Close the right side of a vibrating toy's drive, whose other half ends at y = 0 with cement lips 0.53 mm thick and 0.6 mm long. Measure x from the front of the body, a 7.8 mm square bar standing on edge, and z from its axis. The bar's upper right face has 4.8 × 1.7 mm studs at x = 13.6 and 23.2. The cover shares a 4 mm motor (x = 13.8 to 19.8, z = 7.8), the 1.9 mm radius weight before it, and an 11.6 mm cell (x = 30.8 to 36.2, z = 4). A switch reaches over to y = 1.75. The cell's lid is screwed to a brass insert, 2.6 mm across and 2.5 mm long, whose face lies at x = 34.2, y = 9.1, z = 4. The turning weight should be seen, and the joined housing must resist a 90 N pull. 50,000 a year.

The cover must lock onto studs that its partner can't reach, and carry the lid's screw. It is moulded in clear ABS, which shows the weight and cements well, with walls of 1.1 mm.

Two claws close under the studs from the side. Cement then keeps the halves from parting, so the studs carry a pull. Rebates along the hood and the drum take the other half's lips; they are 0.7 mm deep for lips of 0.6 mm, so the halves meet on their faces.

A stop stands 0.2 mm behind the motor, so the cover still closes over a slightly long can but keeps it from backing out. The hood leaves 0.4 mm round the weight, and the drum 0.2 mm round the cell.

The insert sits in an ear 4.6 mm across, which leaves 1.0 mm of plastic round it. Its hole is countersunk to start the insert straight, and a slide in the mould forms it, since it runs across the draw. The hole is 2.3 mm wide, which gives the hot knurls 0.15 mm of plastic a side to melt into; the countersink is 2.9 mm across. A hole of 2.6 mm, no narrower than the insert, would give them none, and the lid's screw could pull the insert out.

CAD program (CadQuery, mm):

```python
"""Drive cover. The right half."""

import math
import cadquery as cq

WIDTH = 7.8
BRICK_H = 9.6
STUD_D = 4.8
SIDE_STUD_Z = 5.6
CLUTCH = 0.05  # a socket is this much tighter than its stud, which asks for moulds that hold 0.01
SOCKET = STUD_D - CLUTCH
SOCKET_DEPTH = 1.8
LEAD_IN = 0.3  # chamfer of sockets and seats
DRAFT = 1
SPINE_BRICKS = 3
ROLL = 45  # the spine stands on one edge
TAIL_X = SPINE_BRICKS * BRICK_H
CLAW_XS = [(k + 1) * BRICK_H - SIDE_STUD_Z for k in range(1, SPINE_BRICKS)]  # the free studs
MOTOR_D = 4
MOTOR_L = 6
BUSH = (1.8, 0.3)  # nose of the front bush: across, high
WEIGHT_R = 1.9
MOTOR_X = 13.8  # the can's front face
MOTOR_Z = 7.8
MOTOR_END_PLAY = 0.2  # between the can and the cover's stop
CELL_D = 11.6
CELL_H = 5.4
CELL_X = 30.8  # the minus pole, which faces forward
CELL_Z = 4
CELL_PLAY = 0.2  # all round; the plus contact pushes the cell to the right by as much
SWITCH_L = 8.5
SWITCH_W = 3.7
SWITCH_KNOB = (2, 1.5, 2)
SWITCH_X = 26.8
SWITCH_Y = -2.5  # its pins hang beside the ridge
SWITCH_Z = 6.6
WALL = 1.1
PLAY = 0.1
CEMENT = 0.05  # gap in the lap, and across the motor's seat
LAP = 0.6  # of the case's lip in the cover
NOSE_X = 8
WEIGHT_PLAY = 0.4
HOOD_R = WEIGHT_R + WEIGHT_PLAY + WALL
SKIRT_Z = 2.8  # the hood's sides end on the spine with a land
SEAT_Z = 5.8  # what lies above passes over the studs
SEAT_GAP = 2.6  # between the seat's lower lips, and beside the can's stop
LIP_T = 0.9  # before the can's front face
CLAW_D = 6.8
CLAW_H = SOCKET_DEPTH + 1
CHAMBER_R = CELL_D / 2 + CELL_PLAY
DRUM_R = CHAMBER_R + WALL
CELL_STOP = 0.15  # before the pole, so that a thumb can't overbend the minus contact
LID_X = CELL_X + CELL_H
SEAT_L = MOTOR_L + MOTOR_END_PLAY
BAY_X = MOTOR_X + SEAT_L  # the bay on the left holds switch, contacts and leads
BAY_DEPTH = 7.7
BAY_Z = (2.3, 7.8, 10.2)  # its floor, the top of the contacts' band, its ceiling
POCKET_X = SWITCH_X - SWITCH_W / 2 - PLAY  # the switch lies between a rib and the drum
POCKET_L = SWITCH_L + 2 * PLAY  # the halves seat on each other, not on the switch
RIB_X = POCKET_X - 1.2
LEDGE = 0.7  # under the switch
KNOB_FLARE = 30  # degrees: the knob's slot opens for a fingernail
EAR_Y = 9.1
EAR_D = 4.6
COLLAR_L = 2  # the screw's thread draws back into it, and the lid's own thread keeps the screw by its neck
INSERT_D = 2.6  # heat-set insert M1.6 x 2.5
INSERT_HOLE_D = 2.3  # the hot knurls melt 0.15 into the plastic all round
INSERT_L = 2.5
INSERT_X = LID_X - COLLAR_L


def across(x, y=0, z=0):
    """The plane of a section of the drive, in y and z."""
    return cq.Workplane("YZ", origin=(x, y, z))


def beside(y=0):
    """The plane of a side view of the drive, in x and z. It faces left."""
    return cq.Workplane("XZ", origin=(0, y, 0))


def span(plane, u0, u1, v0, v1):
    """A rectangle between the given sides."""
    return plane.moveTo((u0 + u1) / 2, (v0 + v1) / 2).rect(u1 - u0, v1 - v0)


def arch(plane, radius, legs):
    """A half round above the origin, on straight legs."""
    return (
        plane.moveTo(-radius, -legs)
        .lineTo(-radius, 0)
        .threePointArc((0, radius), (radius, 0))
        .lineTo(radius, -legs)
        .close()
    )


def claws(diameter, height):
    """One at each free stud: round below the stud and straight toward the ridge, so that it closes on it from the side."""
    blocks = cq.Workplane("XY")
    for x in CLAW_XS:
        foot = cq.Workplane("XY", origin=(x, 0, WIDTH / 2))
        blocks = blocks.add(arch(foot, diameter / 2, STUD_D / 2 + PLAY).extrude(height))
    return blocks.rotate((0, 0, 0), (1, 0, 0), -ROLL)


def drum(radius, front):
    """A cylinder round the cell, whose front face has draft to both sides."""
    lean = DRUM_R * math.tan(math.radians(DRAFT))
    wedge = (
        cq.Workplane("XY", origin=(0, 0, CELL_Z))
        .polyline([(front, 0), (front + lean, DRUM_R), (front - WALL, DRUM_R), (front - WALL, -DRUM_R), (front + lean, -DRUM_R)])
        .close()
        .extrude(2 * DRUM_R, both=True)
    )
    return across(front, 0, CELL_Z).circle(radius).extrude(LID_X - front).cut(wedge)


def drive_outside():
    """Hood over the motor, claws, drum round the cell, and the ear for the lid's screw."""
    ceiling = BAY_Z[2]
    shoulder = (  # over the switch's right end
        span(across(RIB_X), 0, SWITCH_Y + SWITCH_L / 2 + WALL, SWITCH_Z, ceiling + WALL)
        .extrude(TAIL_X + WALL - RIB_X)
        .edges("|X and >Y and >Z")
        .fillet(WALL)
    )
    hood = arch(across(NOSE_X, 0, MOTOR_Z), HOOD_R, MOTOR_Z - SKIRT_Z).extrude(TAIL_X + WALL - NOSE_X)
    ear = arch(
        across(INSERT_X, EAR_Y, CELL_Z).transformed(rotate=(0, 0, -90)), EAR_D / 2, EAR_D
    ).extrude(-INSERT_L - WALL)
    return hood.union(shoulder).union(claws(CLAW_D, CLAW_H)).union(drum(DRUM_R, TAIL_X)).union(ear)


def drive_room():
    """All that the case leaves free: for the spine with its studs, the motor, the switch and the cell."""
    floor, band, ceiling = BAY_Z
    switch_end = SWITCH_Y + POCKET_L / 2

    # under the hood
    room = arch(across(NOSE_X + WALL, 0, MOTOR_Z), HOOD_R - WALL, MOTOR_Z - floor).extrude(
        POCKET_X - WALL / 2 - NOSE_X - WALL
    )

    # round and under the switch's right end
    for side, bottom, top in (
        (HOOD_R - WALL, floor, SEAT_Z),
        (switch_end, SWITCH_Z, ceiling),
        (switch_end - LEDGE, SEAT_Z, SWITCH_Z),
    ):
        room = room.union(
            span(across(POCKET_X - WALL / 2), 0, side, bottom, top).extrude(TAIL_X - POCKET_X + WALL / 2)
        )

    room = room.union(drum(CHAMBER_R, TAIL_X + WALL))
    room = room.union(
        cq.Workplane(
            obj=cq.Solid.makeCone(
                CHAMBER_R,
                CHAMBER_R + LEAD_IN / 2,
                LEAD_IN,
                cq.Vector(LID_X - LEAD_IN, 0, CELL_Z),
                cq.Vector(1, 0, 0),
            )
        )
    )

    # two ribs stop the cell
    for bottom, top in ((floor - WALL, floor + PLAY), (band - PLAY, band + WALL)):
        room = room.cut(
            span(beside(BAY_DEPTH), TAIL_X + WALL / 2, CELL_X - CELL_STOP, bottom, top).extrude(
                BAY_DEPTH, taper=DRAFT / 2
            )
        )

    # the motor's lip and seat
    room = (
        room.cut(span(across(MOTOR_X - LIP_T), -HOOD_R, HOOD_R, SEAT_Z, MOTOR_Z + HOOD_R).extrude(LIP_T + SEAT_L))
        .union(across(MOTOR_X, 0, MOTOR_Z).circle((MOTOR_D + CEMENT) / 2).extrude(SEAT_L))
        .union(span(across(MOTOR_X), -SEAT_GAP / 2, SEAT_GAP / 2, SEAT_Z, MOTOR_Z).extrude(SEAT_L))
        .union(across(MOTOR_X, 0, MOTOR_Z).circle(BUSH[0] / 2 + 2 * PLAY).extrude(-LIP_T))
    )

    # stop behind the can
    room = room.cut(span(across(BAY_X), SEAT_GAP / 2, HOOD_R, SEAT_Z, ceiling).extrude(WALL))

    # rib and ledge for the switch
    for rear, top in ((POCKET_X, ceiling + WALL), (POCKET_X + LEDGE, SWITCH_Z)):
        room = room.cut(span(beside(HOOD_R), RIB_X, rear, SEAT_Z, top).extrude(HOOD_R, taper=DRAFT / 2))

    # slot for the knob, open to the parting
    slot_w, slot_l, slot_h = SWITCH_KNOB[1] + 2 * LEAD_IN, -2 * SWITCH_Y, WALL + 2 * PLAY
    flare = slot_h * math.tan(math.radians(KNOB_FLARE))
    room = room.union(
        cq.Workplane("XY", origin=(SWITCH_X, SWITCH_Y, ceiling - PLAY))
        .rect(slot_w, slot_l)
        .workplane(offset=slot_h)
        .rect(slot_w + 2 * flare, slot_l + 2 * flare)
        .loft()
    )

    # rebate for the case's lip, along the inside of the hood and the drum
    for front, rear, z in (
        (NOSE_X + WALL, MOTOR_X - LIP_T, MOTOR_Z + HOOD_R - WALL),
        (CELL_X, LID_X - WALL / 2, CELL_Z + CHAMBER_R),
        (CELL_X, LID_X - WALL / 2, CELL_Z - CHAMBER_R),
    ):
        room = room.union(span(beside(), front, rear, z - WALL / 2, z + WALL / 2).extrude(-LAP - PLAY))

    # spine
    room = room.union(across(0).transformed(rotate=(0, 0, ROLL)).rect(WIDTH, WIDTH).extrude(TAIL_X))
    return room.union(claws(SOCKET, SOCKET_DEPTH))


left_half = beside().rect(200, 200).extrude(50)

cover = (
    drive_outside()
    .cut(drive_room())
    .cut(left_half)
    .copyWorkplane(across(INSERT_X))
    .pushPoints([(EAR_Y, CELL_Z)])
    .cskHole(INSERT_HOLE_D, INSERT_D + LEAD_IN, 60, depth=INSERT_L + WALL)
)

result = cover
```
